- Job: body of a small geared servo; it holds the motor below and the gear train above.
- Datum: centre of the servo's base, z up, y toward the output. All axes at x = 0.
- Motor: 17 mm across and long, front face at z = 21, y = -8.1; front boss 5 mm, and a 1.56 mm hole in the front at x = 5 and -5. Its 3.5 mm pinion turns at z = 22.9 to 24.7.
- Gear pins, 1.5 mm: y = -0.75 (gear rests at z = 23.5) and y = -9.3 (z = 28.6).
- The gear at y = -9.3 has a recess 8.3 mm wide from z = 24.9 to 26.3, and a hollow 3.8 mm wide from there to 28.6. The other gear is 12.5 mm across.
- Ball bearing 5 x 8 x 2.5: y = 10.35, underside z = 19.7.
- Covers meet it at z = 28.7 (41.3 x 20.7 mm) and 6.5. The upper has a 1.67 mm socket at (-8.4, 3.3) and a slot at (8.4, -15.2).
- Trimmer: reached through the +y wall at z = 10.3.
- Case screws, thread-forming, 1.6 x 14, at x = 7.9 and -7.9: six from above, heads bearing at z = 38.8 (y = 18.2 and 0.7) and 34.6 (y = -18.2); four from below, at z = 1.4 (y = 18.2 and -18.2).
- Driver board: 17.4 mm wide, top at z = 4, on ledges of the lower cover at y = 12.5 and -12.5.
- Lead's grommet: in the lower cover's +y wall, up to the seam; its flange is 7 mm wide.
- Stall loads: 30 N on the first pin, 46 N on the bearing.
- 200,000 a year; indoor dust.

Motor, pins and bearing must keep their distances, so one ABS moulding carries all their lower seats. A 1.2 mm deck separates the gear well from the motor room, and both rooms draw straight out, up and down.

The second pin stands only 1.2 mm from the motor's axis, right over the turning pinion. A hood spans the pinion with a 0.9 mm roof and carries the pin's boss. Its outline stays 0.35 mm inside the gear's recess and is cut open toward the first gear.

Pin seats are 1.48 mm for a light press. The first pin's 30 N on about 1.5 x 1.65 mm gives 12 MPa, well under the yield of ABS. The bearing's cup is relieved beneath, so only the outer ring bears.

Two 1.6 mm dowels set the upper cover, because the lips have 0.15 mm of play. Their columns are cored from below to avoid sinks. A slide forms the 3 mm trimmer hole.

The model, in CadQuery:

```python
"""Middle case."""

import math
import cadquery as cq

CASE_L = 41.3
CASE_W = 20.7
CORNER_R = 2
DRAFT, STEP_DRAFT = 0.5, 3  # the case is widest at the upper seam
UPPER_SEAM, LOWER_SEAM = 28.7, 6.5
REVEAL = 0.1  # the seams stay open so far: the parts seat on their lips
WALL, TOP_WALL, FLOOR = 1.1, 1.2, 1.1
SKIRT, LIP_H, LIP_PLAY = 0.5, 0.5, 0.15  # a stepped lip at each seam keeps dust out and has room for the mouldings' scatter
UPPER_SEAT, LOWER_SEAT = UPPER_SEAM + LIP_H, LOWER_SEAM - LIP_H
DECK_UNDER, DECK_TOP = 21, 22.2
LEAD_IN = 0.3  # chamfer on seats and spigots
NOTCH_H = 1.4
SCREW_L = 14
SCREW_X, SCREW_Y, MIDDLE_SCREW_Y = 7.9, 18.2, 0.7
TOP_SCREW_Z = 38.8
SLOPE_SCREW_Z = 34.6
SCREW_CLEAR, SCREW_PILOT, SCREW_GRIP, PILOT_SPARE = 1.75, 1.17, 4.2, 0.7
COLUMN_R = 1.9
MIDDLE_COLUMN_R = 1.5
COLUMN_WEB_Z = 18.5
CORNERS = [(sx * SCREW_X, sy * SCREW_Y) for sy in (1, -1) for sx in (-1, 1)]
TOP_SCREWS = [(sx * SCREW_X, y, z) for y, z in ((SCREW_Y, TOP_SCREW_Z), (MIDDLE_SCREW_Y, TOP_SCREW_Z), (-SCREW_Y, SLOPE_SCREW_Z)) for sx in (-1, 1)]
DOWEL_D = 1.6
DOWEL_H = 1.8
DOWEL_SLOT = 0.4
DOWEL_WALL = 0.95
DOWEL_CORE_D, DOWEL_CORE_H = 1.3, 6  # their columns are cored out from below
ROUND_DOWEL, SLOT_DOWEL = (-8.4, 3.3), (8.4, -15.2)
DOWELS = [ROUND_DOWEL, SLOT_DOWEL]
# module, pinion, wheel
STAGE_1 = (0.3, 9, 40)
STAGE_3 = (0.45, 9, 29)
STAGE_4 = (0.6, 9, 28)


def centres(stage):
    module, pinion, wheel = stage
    return module * (pinion + wheel) / 2


OUTPUT_Y = 10.35
MIDDLE_Y = OUTPUT_Y - centres(STAGE_4)
OUTER_Y = MIDDLE_Y - centres(STAGE_3)
MOTOR_Y = MIDDLE_Y - centres(STAGE_1)
PIN_PRESS = 1.48
PIN_BOSS_D = 3.2
BORE_LEAD_IN = 0.15
MIDDLE_PIN_Z, OUTER_PIN_Z = 21.5, 25.9
WHEEL_GAP = 0.6
FIRST_Z = 23.2
FIRST_FACE = 1.1
FIRST_DISH_H = 0.3
SECOND_RECESS_D = 8.3
SECOND_HOLLOW_H = 3.7
SECOND_Z = FIRST_Z + FIRST_FACE + WHEEL_GAP
MIDDLE_BOSS_Z, OUTER_BOSS_Z = FIRST_Z + FIRST_DISH_H, SECOND_Z + SECOND_HOLLOW_H
HOOD_D, HOOD_UNDER, HOOD_TOP, HOOD_TAPER, HOOD_CLEAR_R, HOOD_GAP = 7, 25, 25.9, 3.5, 6.55, 0.35  # carries the outer pin over the motor pinion
LOWER_BEARING = (5, 8, 2.5)
RING_T = 0.6
LOWER_BEARING_Z = DECK_TOP - LOWER_BEARING[2]
BEARING_PRESS = 0.04
LOWER_RELIEF = 0.5
MOTOR_D = 17
MOTOR_L = 17
MOTOR_BOSS_D = 5
MOTOR_PLAY = 0.06
MOTOR_PILOT_PLAY = 0.02
PEG_X, PEG_D, PEG_H = 5, 1.5, 1
CRADLE_T, CRADLE_H = 1, 8
BOARD_TOP = DECK_UNDER - MOTOR_L
LEDGE_Y, LEDGE_X, LEDGE_T, BOARD_PLAY = 12.5, 7.9, 1, 0.2
TRIMMER_AXIS_H = 6.3
TRIMMER_Z, ACCESS_D = BOARD_TOP + TRIMMER_AXIS_H, 3
GROMMET_NECK_W = 5.8
GROMMET_RIM = 0.6


def level(z, x=0, y=0):
    return cq.Workplane("XY", origin=(x, y, z))


def lean(z):
    """How far the draft has taken the case's wall in at this height."""
    return abs(z - UPPER_SEAM) * math.tan(math.radians(DRAFT))


def outline(z, width, length, r):
    """A rounded outline; width and length lie between the centres of its corners."""
    if length:
        return level(z).rect(width, length).offset2D(r).val()
    return level(z).slot2D(width + 2 * r, 2 * r).val()


def drafted(width, length, r, start, end, angle=DRAFT):
    """A rounded outline drawn from one height to another, narrowing by the draft."""
    step = abs(end - start) * math.tan(math.radians(angle))
    wires = [outline(start, width, length, r), outline(end, width, length, r - step)]
    return cq.Workplane(obj=cq.Solid.makeLoft(wires, True))


def case_body(z, start, end, inset=0, angle=DRAFT):
    """The case's outline at a height, or so far inside it, drawn with draft."""
    r = CORNER_R - lean(z) - inset
    return drafted(CASE_W - 2 * CORNER_R, CASE_L - 2 * CORNER_R, r, start, end, angle)


def room(z, start, end, middle=False):
    """The room inside the walls at a seam, less the corner columns. In the gear room the dowels and the middle screws have columns too."""
    reach = 2 * WALL
    body = case_body(z, start, end, WALL)
    columns = [(x, y, reach, COLUMN_R) for x, y in CORNERS]
    if middle:
        for (x, y), slot in ((ROUND_DOWEL, 0), (SLOT_DOWEL, DOWEL_SLOT)):
            columns.append((x, y, 0, (DOWEL_D + slot) / 2 + DOWEL_WALL))
        for x in (-SCREW_X, SCREW_X):
            columns.append((x, MIDDLE_SCREW_Y, 0, MIDDLE_COLUMN_R))
    for x, y, length, r in columns:
        column = drafted(reach, length, r, start, end, -DRAFT)
        body = body.cut(column.translate((x + math.copysign(reach / 2, x), y + math.copysign(length / 2, y), 0)))
    return body


def cone(place, near_r, far_r, height):
    """A cone that runs up from a place, or down if its height is negative."""
    return cq.Solid.makeCone(near_r, far_r, abs(height), cq.Vector(*place), cq.Vector(0, 0, math.copysign(1, height)))


def mouth(place, d, size=LEAD_IN, down=False):
    """The lead-in of a hole that runs up (or down) from a place."""
    return cone(place, d / 2 + size, d / 2, -size if down else size)


def cored_hole(place, d, depth, down=False):
    """A hole that runs up (or down) from a place, with draft: d is its width at the far end."""
    wide = d / 2 + depth * math.tan(math.radians(DRAFT + 0.1))
    return cone(place, wide, d / 2, -depth if down else depth)


def hood_room():
    """The motor's pilot in the deck, and the room for its pinion under the hood."""
    pilot_r = (MOTOR_BOSS_D + MOTOR_PILOT_PLAY) / 2
    height = HOOD_UNDER - DECK_TOP
    top_r = pilot_r - height * math.tan(math.radians(HOOD_TAPER))
    return (
        level(DECK_UNDER, y=MOTOR_Y)
        .circle(pilot_r)
        .extrude(DECK_TOP - DECK_UNDER)
        .union(cone((0, MOTOR_Y, DECK_TOP), pilot_r, top_r, height))
    )


def hood():
    """The hood over the motor pinion: open toward the first gear, nested in the second, with the boss of the outer pin on its roof."""
    height, boss_h = HOOD_TOP - DECK_TOP, OUTER_BOSS_Z - HOOD_TOP
    step = height * math.tan(math.radians(2 * DRAFT))
    nest_r = SECOND_RECESS_D / 2 - HOOD_GAP
    boss_r = PIN_BOSS_D / 2
    return (
        cq.Workplane(obj=cone((0, MOTOR_Y, DECK_TOP), HOOD_D / 2, HOOD_D / 2 - step, height))
        .intersect(cone((0, OUTER_Y, DECK_TOP), nest_r, nest_r - step, height))
        .cut(cone((0, MIDDLE_Y, DECK_TOP), HOOD_CLEAR_R, HOOD_CLEAR_R + step, height))
        .union(cone((0, OUTER_Y, HOOD_TOP), boss_r, boss_r - boss_h * math.tan(math.radians(DRAFT)), boss_h))
    )


pocket_d, cup_r = LOWER_BEARING[1] - BEARING_PRESS, LOWER_BEARING[1] / 2 + TOP_WALL
motor_room = MOTOR_D + MOTOR_PLAY
case = case_body(UPPER_SEAM - REVEAL, UPPER_SEAM - REVEAL, LOWER_SEAM + REVEAL)
# lips
case = case.union(case_body(UPPER_SEAM, UPPER_SEAM - REVEAL, UPPER_SEAT, SKIRT + LIP_PLAY, STEP_DRAFT))
case = case.union(case_body(LOWER_SEAM, LOWER_SEAM + REVEAL, LOWER_SEAT, SKIRT + LIP_PLAY, STEP_DRAFT))
# gear well above the deck, motor room below it
case = case.cut(room(UPPER_SEAM, UPPER_SEAT, DECK_TOP, middle=True))
case = case.cut(room(LOWER_SEAM, LOWER_SEAT, DECK_UNDER))
# dowels
case = case.union(level(UPPER_SEAT).pushPoints(DOWELS).circle(DOWEL_D / 2).extrude(DOWEL_H))
case = case.faces(">Z").edges().chamfer(LEAD_IN)
# the cores under the dowels, each with a flat flush with the motor room's wall, so that they draw out past it
core_room = room(LOWER_SEAM, LOWER_SEAT, UPPER_SEAT)
for x, y in DOWELS:
    core = cq.Workplane(obj=cored_hole((x, y, DECK_UNDER), DOWEL_CORE_D, DOWEL_CORE_H))
    case = case.cut(core.intersect(core_room))
# cup for the lower bearing, relieved so that only the outer ring bears
case = case.union(cone((0, OUTPUT_Y, DECK_UNDER), cup_r, cup_r - 0.1, -(DECK_UNDER - LOWER_BEARING_Z + LOWER_RELIEF + FLOOR)))
case = case.cut(level(DECK_TOP, y=OUTPUT_Y).circle(pocket_d / 2).extrude(-LOWER_BEARING[2]))
case = case.cut(level(DECK_TOP, y=OUTPUT_Y).circle(LOWER_BEARING[1] / 2 - RING_T).extrude(-LOWER_BEARING[2] - LOWER_RELIEF))
case = case.cut(mouth((0, OUTPUT_Y, DECK_TOP), pocket_d, down=True))
# hood and pin seats
case = case.union(hood()).cut(hood_room())
case = case.cut(mouth((0, MOTOR_Y, DECK_UNDER), MOTOR_BOSS_D + MOTOR_PILOT_PLAY))
case = case.union(cone((0, MIDDLE_Y, DECK_TOP), PIN_BOSS_D / 2 + 0.4, PIN_BOSS_D / 2 + 0.2, MIDDLE_BOSS_Z - DECK_TOP))
for y, top, seat in ((MIDDLE_Y, MIDDLE_BOSS_Z, MIDDLE_PIN_Z), (OUTER_Y, OUTER_BOSS_Z, OUTER_PIN_Z)):
    case = case.cut(level(top, y=y).circle(PIN_PRESS / 2).extrude(seat - top))
    case = case.cut(mouth((0, y, top), PIN_PRESS, BORE_LEAD_IN, down=True))
# the motor's cradle, a cross wall and a rib, and the pegs that take its torque
wall_t = CRADLE_T + 0.1
rib_l = CASE_L / 2 + MOTOR_Y - motor_room / 2 - WALL
case = case.union(
    level(DECK_UNDER, y=MOTOR_Y + motor_room / 2 + wall_t / 2)
    .rect(CASE_W - WALL * 2, wall_t)
    .extrude(-CRADLE_H, taper=DRAFT)
)
case = case.union(
    level(DECK_UNDER, y=MOTOR_Y - motor_room / 2 - rib_l / 2)
    .rect(wall_t, rib_l)
    .extrude(-CRADLE_H, taper=DRAFT)
)
for x in (-PEG_X, PEG_X):
    case = case.union(cone((x, MOTOR_Y, DECK_UNDER), PEG_D / 2, PEG_D / 2 - 0.1, -PEG_H))
# two fingers stop the board from lifting off its ledges
for side in (-1, 1):
    case = case.union(
        level(DECK_UNDER, side * (LEDGE_X + 0.7), LEDGE_Y)
        .rect(2 * LEDGE_T, LEDGE_T + 0.3)
        .extrude(LOWER_SEAT - DECK_UNDER, taper=DRAFT)
    )
    case = case.union(
        level(LOWER_SEAT, side * (2 * LEDGE_X + LEDGE_T - 0.2) / 2, LEDGE_Y)
        .rect(LEDGE_T, LEDGE_T)
        .extrude(BOARD_TOP + BOARD_PLAY - LOWER_SEAT, taper=DRAFT)
    )
# pilot holes, relieved so that all screws grip over the same length
for x, y, z in TOP_SCREWS:
    pilot_end = z - SCREW_L - PILOT_SPARE if y == MIDDLE_SCREW_Y else COLUMN_WEB_Z + WALL
    case = case.cut(cored_hole((x, y, UPPER_SEAT), SCREW_PILOT, UPPER_SEAT - pilot_end, down=True))
    case = case.cut(cored_hole((x, y, UPPER_SEAT), SCREW_CLEAR, UPPER_SEAT - z + SCREW_L - SCREW_GRIP, down=True))
for x, y in CORNERS:
    case = case.cut(cored_hole((x, y, LOWER_SEAT), SCREW_PILOT, COLUMN_WEB_Z - LOWER_SEAT))
    case = case.cut(cored_hole((x, y, LOWER_SEAT), SCREW_CLEAR, NOTCH_H + SCREW_L - SCREW_GRIP - LOWER_SEAT))
# gap in the lip for the grommet, and the hole for the trimming screwdriver
case = case.cut(
    level(LOWER_SEAM + REVEAL, y=CASE_L / 2)
    .rect(GROMMET_NECK_W + 2 * GROMMET_RIM + 0.4, 4 * WALL)
    .extrude(-2 * LIP_H)
)
case = case.cut(
    cq.Workplane("XZ", origin=(0, CASE_L / 2, TRIMMER_Z))
    .circle(ACCESS_D / 2)
    .extrude(2 * WALL)
)

result = case
```
